Two rigid clamps inside a pump case need something soft between them and what they hold. One part should serve both; three go into each product, so 60,000 a year.

Datum: the flat underside of each clamp. On the first clamp the flat measures 12.7 × 7.1 mm, and a flat-topped valve lies 2 mm below it, under 4.5 mm of the 7.1. The second clamp's flat is 7 mm wide and more than 50 mm long. Two parts go there, above a battery pack whose top is rounded to R9.25 mm along the clamp, also 2 mm below.

The gaps vary by a few tenths of a millimetre. If the carton is dropped, the 72 g pack presses upward with 35 N in all. The parts must stay on the clamp while it is lowered into place.

Self-adhesive foam takes up the varying gap and stays on the clamp during assembly. A steel-rule die cuts it from sheet, so the tool is cheap and the shape can stay plain.

The smaller flat sets the outline: 12 × 7 mm, with 0.5 mm corners. It is 3 mm thick and is squeezed to 2 mm, by a third. A few tenths more or less in the gap still leave it pressed.

On the battery the 7 mm width lies across the rounded top, which falls away by only 0.7 mm at the pad's edges, less than the squeeze, so the whole pad bears. In a drop each of the two pads there takes 17.5 N over 84 mm², or 0.21 N/mm².

The model, in FreeCAD:

```python
"""Clamp pad. Self-adhesive foam under a clamp, which takes up the tolerances of what it holds.

Drawn unsqueezed. The top, at z = 3, sticks to the clamp's flat underside; the face at z = 0 bears on the valve or the battery."""

import FreeCAD as App
import Part
from FreeCAD import Vector

CLAMP_PAD = (12, 7, 3)

pad = Part.makeBox(*CLAMP_PAD, Vector(-CLAMP_PAD[0] / 2, -CLAMP_PAD[1] / 2, 0))
upright = [e for e in pad.Edges if abs(e.BoundBox.ZLength - CLAMP_PAD[2]) < 0.01]
pad = pad.makeFillet(0.5, upright)

result = pad
Part.show(result)
```
